An ultrasonic sensor in the upper tail of a driverless car must look straight back and level, but the skin there faces some 38° upward. The part holds the sensor in a 40 mm hole bored square to the 4 mm ABS skin, which is gently rounded about the hole.

The sensor weighs 15 g. It has a flange 24 mm across and 2 mm high, and an M20 x 1 shank 20 mm long; its nut is 24 mm across flats and 4 mm high and goes on from inside. Nothing may stand in front of the sensor's face, and rain must not get in round the part. This one is for the left side, 60 a year.

Bolted straight to the skin, the sensor would listen to the sky. The holder is a bucket that passes through the skin and has a slanted floor, square to the level beam.

Its body is 39.6 mm across, to slip into the 40 mm hole. The sensor drops into a 25 mm pocket, open to the rear, so its 24 mm flange has 0.5 mm of room all round. The floor is 8 mm thick with a 20.4 mm hole, which leaves 12 mm of shank for the 4 mm nut.

Outside, a flange 44 mm across and 1 mm thick follows the round of the skin. It covers the hole's edge by 2 mm and is bonded down, which keeps the rain out.

A tilted pocket under a curved flange would need a mould with slides. Printed in PA12 it needs no tool, and it is painted to match the body.

CAD program (CadQuery, mm):

```python
"""Left brow holder, drawn in its place on the car: x runs to the tail, y to the car's right and z up from the ground; x = 0 lies midway between the axles."""

import math
import cadquery as cq

AXLE_Z = 225
SIDE_ROWS = [(0, 499), (400, 499), (520, 499), (700, 489), (850, 464), (1000, 423), (1150, 368)]  # z, half width
PLAN_ROWS = [(-900, 92), (-600, 40), (-300, 10), (0, 0), (300, 9), (600, 44), (900, 105)]  # x, how far the side draws in
ROOF_ROWS = [(-700, 962), (-480, 1045), (-250, 1096), (0, 1108), (250, 1095), (400, 1068), (520, 1019), (650, 921), (760, 820)]  # x, z
NOSE_ROWS = [(100, -950, 0), (240, -956, 2), (340, -936, 7), (440, -870, 18), (600, -765, 40), (740, -700, 58),
             (830, -652, 53), (930, -622, 44), (1050, -606, 38)]  # z, x, bow
TAIL_ROWS = [(100, 830), (260, 872), (370, 876), (495, 836), (618, 762), (740, 682), (850, 600)]  # z, x
BROW_ROWS = [(740, 610), (790, 660), (825, 686), (855, 692), (950, 684)]  # z, x
BOW_Y = 300  # bows, corners and crowns are the fall at this distance from the middle
ROOF_CROWN, TAIL_BOW, TAIL_CORNER, BROW_BOW, BROW_CORNER = 15, 18, 7, 18, 3
NOSE_ROUND, TAIL_ROUND, PEAK_ROUND, SHOULDER_ROUND, BROW_BLEND, LAND_ROUND = 270, 80, 66, 42, 40, 8
DECK_Z = 1085  # the flat on top of the roof
DECK_SWELL = 6  # carries that flat further forward
DISPLAY_LAND, TAIL_LAND = (580, 952, 37), (746, 615, 58)  # x and z of the middle, slope
FRONT_ARCH_X = -668
REAR_ARCH_X = 656
FRONT_WING_ROWS = [(-40, 268, 1), (0, 268, 1.15), (40, 268, 1), (90, 269, 0.85), (130, 300, 1.22), (170, 282, 1.3), (220, 270, 1.35)]  # angle, lip, flare
REAR_WING_ROWS = [(-40, 268, 0.05), (0, 268, 0.35), (40, 268, 0.55), (80, 270, 0.95), (120, 272, 1.6), (160, 272, 1.5), (220, 270, 1.4)]
FRONT_FACE, REAR_FACE = (532, -480, 0.08, 1400), (542, 580, 0.11, 1750)  # half width, where, lean, radius in plan
FRONT_CREST, REAR_CREST = (410, 0.5, 650), (405, 0.65, 1000)  # y, inward slope, fullness
CREST_ROUND, LIP_ROUND, FRONT_BLEND, REAR_BLEND = 60, 26, 85, 60
THIN = 3
BOND = 0.1
NET_STEP = 1.1
ROOF_CENTRE = (0, 560, 0)
BROW_SONAR = (671, -172, 883)
SENSOR_HOLE = 20.2
HOLDER_T = 1
HOLDER_D = 44
HOLDER = (40, 25, 8, 3)


def curve(rows, column=1):
    """A smooth curve through rows of (station, value, ...); it runs straight on past its ends."""
    us, vs = [r[0] for r in rows], [r[column] for r in rows]
    steps = [b - a for a, b in zip(us, us[1:])]
    rates = [(b - a) / h for a, b, h in zip(vs, vs[1:], steps)]
    slopes = [rates[0], *((p * k + q * h) / (h + k) for p, q, h, k in zip(rates, rates[1:], steps, steps[1:])), rates[-1]]

    def value(u):
        i = sum(station <= u for station in us) - 1
        if i < 0 or i == len(steps):
            i = max(i, 0)
            return vs[i] + slopes[i] * (u - us[i])
        t = (u - us[i]) / steps[i]
        return vs[i] + steps[i] * t * (rates[i] * t * (3 - 2 * t) + (1 - t) * (slopes[i] * (1 - t) - slopes[i + 1] * t))
    return value


def rounded(a, b, width):
    """Height over what lies behind both of two faces, their edge rounded off over that width."""
    return max(a, b) + max(1 - abs(a - b) / width, 0) ** 3 * width / 6


def blended(a, b, width):
    """Height over two bodies that are joined by a blend of that width."""
    return -rounded(-a, -b, width)


def ease(u, start, end):
    t = min(max((u - start) / (end - start), 0), 1)
    return t * t * (3 - 2 * t)


side_y, plan_in, roof_z, tail_x, brow_x = (curve(r) for r in (SIDE_ROWS, PLAN_ROWS, ROOF_ROWS, TAIL_ROWS, BROW_ROWS))
nose_x, nose_bow = curve(NOSE_ROWS), curve(NOSE_ROWS, 2)
front_wing = (curve(FRONT_WING_ROWS), curve(FRONT_WING_ROWS, 2), *FRONT_CREST)
rear_wing = (curve(REAR_WING_ROWS), curve(REAR_WING_ROWS, 2), *REAR_CREST)


def wing(out, y, up, face, lip, flare, crest, inward, fullness):
    """A wing, swept round its wheel: it flares from the lip of its face up to a crest, and falls from there toward the middle."""
    angle = 90 - math.degrees(math.atan2(out, up))
    r, slope = math.hypot(out, up) - lip(angle), flare(angle)
    rise = lambda depth: slope * depth * (1 - depth / fullness)
    outer = (r - rise(min(face - y, 250))) / math.hypot(1, slope)
    inner = (r - rise(face - crest) + inward * (crest - y)) / math.hypot(1, inward)
    return rounded(rounded(outer, inner, CREST_ROUND), y - face, LIP_ROUND)


def wing_face(x, z, width, widest_x, lean, radius):
    return width + lean * (z - AXLE_Z) - (x - widest_x) ** 2 / (2 * radius)


def over(x, z, land):
    x0, z0, angle = land
    return (x - x0) * math.sin(math.radians(angle)) + (z - z0) * math.cos(math.radians(angle))


def body_form(x, y, z):
    """Height of a point over the body: a cabin of side, nose, tail, brow and roof, with three flat lands and four wings."""
    y = abs(y)
    bow = (y / BOW_Y) ** 2
    tail = rounded(x - tail_x(z) + TAIL_BOW * bow + TAIL_CORNER * bow ** 3, 1.2 * over(x, z, TAIL_LAND), LAND_ROUND)
    tail = blended(tail, x - brow_x(z) + BROW_BOW * bow + BROW_CORNER * bow ** 3, BROW_BLEND)
    cabin = rounded(y - side_y(z) + plan_in(x), nose_x(z) + nose_bow(z) * bow - x, NOSE_ROUND)
    cabin = rounded(cabin, 0.8 * tail, TAIL_ROUND)
    land = 1.25 * over(x, z, DISPLAY_LAND)
    swell = DECK_SWELL * ease(x, -420, -320) * ease(x, -150, -270) * ease(y, 245, 170) if -420 < x < -150 else 0
    roof = rounded(z - roof_z(x) - swell + ROOF_CROWN * bow, land - LAND_ROUND, LAND_ROUND)
    cabin = rounded(rounded(cabin, rounded(roof, z - DECK_Z, LAND_ROUND), PEAK_ROUND + SHOULDER_ROUND * bow), land, LAND_ROUND)
    if x < 0:
        return blended(cabin, wing(FRONT_ARCH_X - x, y, z - AXLE_Z, wing_face(x, z, *FRONT_FACE), *front_wing), FRONT_BLEND)
    return blended(cabin, wing(x - REAR_ARCH_X, y, z - AXLE_Z, wing_face(x, z, *REAR_FACE), *rear_wing), REAR_BLEND)


def normal(form, x, y, z):
    here = form(x, y, z)
    return cq.Vector(form(x + 0.001, y, z) - here, form(x, y + 0.001, z) - here, form(x, y, z + 0.001) - here).normalized()


def meet(form, start, way, reach=100.0):
    """How far along a ray from inside a form its surface lies."""
    height = lambda t: form(start[0] + way[0] * t, start[1] + way[1] * t, start[2] + way[2] * t)
    for _ in range(60):
        here = height(reach)
        if abs(here) < 1e-4:
            break
        reach -= max(min(here / max(100 * (height(reach + 0.01) - here), 0.15), 40), -40)
    return reach


def fan(form, centre, angles, spread, step=NET_STEP):
    """Points and normals of sections that fan out about a crosswise axis."""
    between = lambda a, b: [math.radians(k * step) for k in range(round(a / step), round(b / step) + 1)]
    rows = []
    for a in between(*angles):
        start, reach, row = (centre[0], 0, centre[1] + centre[2] * math.degrees(a)), 100.0, []
        for b in between(*spread):
            way = (math.cos(a) * math.cos(b), math.sin(b), math.sin(a) * math.cos(b))
            reach = meet(form, start, way, reach)
            point = [s + w * reach for s, w in zip(start, way)]
            row.append((cq.Vector(*point), normal(form, *point)))
        rows.append(row)
    return rows


def spline(points):
    return cq.Edge.makeSpline(points, parameters=list(range(len(points))))


def lofted(sections):
    """A loft through sections that each lie between two rows of points."""
    wires = [
        cq.Wire.assembleEdges([spline(a), cq.Edge.makeLine(a[-1], b[-1]), spline(b[::-1]), cq.Edge.makeLine(b[0], a[0])])
        for a, b in sections
    ]
    ends = [cq.Face.makeRuledSurface(spline(a), spline(b)) for a, b in (sections[0], sections[-1])]
    return cq.Solid.makeSolid(cq.Shell.makeShell([*cq.Solid.makeLoft(wires).Faces()[:4], *ends]))


def skin(rows, outer, inner):
    """The wall between two heights over a form."""
    return lofted([[[p + n * height for p, n in row] for height in (outer, inner)] for row in rows])


def seat(form, near, height=0.0):
    """The plane that touches a form near a point, at a height over the form."""
    point = cq.Vector(*near)
    for _ in range(3):
        n = normal(form, *point.toTuple())
        point += n * meet(form, point.toTuple(), n.toTuple(), 0.0)
    return cq.Plane(point + n * height, cq.Vector(0, 0, 1).cross(n), n)


def aimed(plane, way, sizes):
    """The floor of a pocket that looks that way, sunk until its upper edge is flush with the plane."""
    _, pocket, _, drop = sizes
    origin = plane.origin - plane.yDir * drop - way * (pocket / 2 * math.tan(way.getAngle(plane.zDir)))
    return cq.Plane(origin, plane.yDir.cross(way), way)


brow_sonar = seat(body_form, BROW_SONAR, -HOLDER_T / 2)
brow_beam = aimed(brow_sonar, cq.Vector(1, 0, 0), HOLDER)


def sunk(cover, plane, floor, sizes, top, outside):
    """A cover with a bucket behind it, which passes through the skin and holds a lamp or sensor on its slanted floor."""
    hole, pocket, thickness, _ = sizes
    room = (
        cq.Workplane(floor)
        .workplane(offset=-thickness)
        .center(0, -(pocket / 2 + THIN))
        .box(200, 200, 200, centered=(True, False, False))
    )
    return (
        cq.Workplane(plane)
        .workplane(offset=-top)
        .circle(hole / 2 - 0.2)
        .extrude(-hole * 0.8)
        .intersect(room)
        .cut(outside)
        .union(cover)
        .cut(cq.Workplane(floor).circle(pocket / 2).extrude(80))
        .cut(cq.Workplane(floor).workplane(offset=-20).circle((SENSOR_HOLE + 0.2) / 2).extrude(21))
    )


def make_left_brow_holder():
    """Its flange follows the round of the brow, and its sonar looks straight back."""
    rows = fan(body_form, ROOF_CENTRE, (21, 30), (-17, -9))
    flange = (
        cq.Workplane(brow_sonar)
        .circle(HOLDER_D / 2)
        .extrude(20, both=True)
        .intersect(cq.Workplane(obj=skin(rows, BOND + HOLDER_T, BOND)))
    )
    outside = cq.Workplane(obj=skin(rows, 20, BOND + HOLDER_T / 2))
    return sunk(flange, brow_sonar, brow_beam, HOLDER, -THIN, outside)


result = make_left_brow_holder()
```
